Inside a robot's hollow joint module, this piece turns with the motor at up to 5,000 rpm, carries the motor's magnet ring, and holds the bearing in which the slow output tube runs. Datum is the rear face of the brake disc, against which it sits; distances run rearward. The rotor shaft, 17.97 mm thick, ends at 4 mm. The fixed brake body around it has a 24 mm bore and ends at 7 mm. The bearing, 15 x 21 x 4, lies from 4.4 to 8.4 mm. The magnet ring, 31.2 mm in bore and 36.8 outside, starts at 8.6 mm. The output's own magnet disc, 30 mm across, starts at 9.9 mm, and its 20 mm hub reaches forward to 8.9 mm; neither may be touched. The piece must come off undamaged when the brake is serviced. 360 are needed a year.

Shaft seat, bearing seat and ring spigot must share one axis, so this is a turned part with all three cut in one chucking. Aluminium keeps the spinning mass small.

The sleeve is 23 mm across and runs in the brake's bore with 0.5 mm of gap. That leaves just under 1 mm of wall round the 21.03 mm bearing seat, enough for a bearing that only steadies a tube. The 18 mm bore and the bearing seat both leave 0.03 mm for retaining compound.

A flange 1.2 mm thick starts 0.4 mm behind the brake and backs the magnet ring, which a 31.17 mm spigot centres. The hub ends at 9.4 mm, 0.5 short of the output's disc. Two M2 threads go right through on a 27 mm circle. Screws in them press on the brake body and jack the bonded hub off the shaft.

The model, in OpenSCAD:

```openscad
// Motor encoder hub.
// Sits on the rotor shaft's end, against the brake disc, and holds the cable tube's bearing.
// The disc's rear face, the brief's datum, lies at z = -12; rearward is -z.

$fn = 180;

SLIP = 0.03;  // clearance on the diameter: taken off the ring's spigot, added to the bearing's seat
TUBE_BEARING_OUTSIDE = 21;
CAM_BORE = 18;
MOTOR_HUB_AT = 12;
TUBE_BEARING_AT = 16.4;
MOTOR_FLANGE_AT = 19.4;
MOTOR_RING_AT = 20.6;
MOTOR_HUB_END = 21.4;
MOTOR_RING_D = 36.8;
MOTOR_RING_BORE = 31.2;
MOTOR_HUB_D = 23;
JACK_PCD = 27;
JACK_SCREW = 2;
CHAMFER = 0.3;
SPIGOT_CHAMFER = 0.2;
eps = 0.01;

module motor_hub_section() {
    bore = CAM_BORE / 2;
    sleeve = MOTOR_HUB_D / 2;
    spigot = (MOTOR_RING_BORE - SLIP) / 2;
    seat = (TUBE_BEARING_OUTSIDE + SLIP) / 2;

    polygon([
        [bore, -MOTOR_HUB_AT - CHAMFER],
        [bore + CHAMFER, -MOTOR_HUB_AT],
        [sleeve - CHAMFER, -MOTOR_HUB_AT],
        [sleeve, -MOTOR_HUB_AT - CHAMFER],
        [sleeve, -MOTOR_FLANGE_AT],
        [MOTOR_RING_D / 2, -MOTOR_FLANGE_AT],
        [MOTOR_RING_D / 2, -MOTOR_RING_AT],
        [spigot, -MOTOR_RING_AT],
        [spigot, -MOTOR_HUB_END + SPIGOT_CHAMFER],
        [spigot - SPIGOT_CHAMFER, -MOTOR_HUB_END],
        [seat + CHAMFER, -MOTOR_HUB_END],
        [seat, -MOTOR_HUB_END + CHAMFER],
        [seat, -TUBE_BEARING_AT],
        [bore, -TUBE_BEARING_AT]
    ]);
}

// For two screws that jack it off against the brake.
module motor_hub_holes() {
    for (angle = [0, 180])
        rotate([0, 0, angle])
            translate([JACK_PCD / 2, 0, -MOTOR_HUB_END - eps])
                cylinder(d = JACK_SCREW, h = MOTOR_HUB_END - MOTOR_FLANGE_AT + 2 * eps);
}

module motor_encoder_hub() {
    difference() {
        rotate_extrude() motor_hub_section();
        motor_hub_holes();
    }
}

motor_encoder_hub();
```
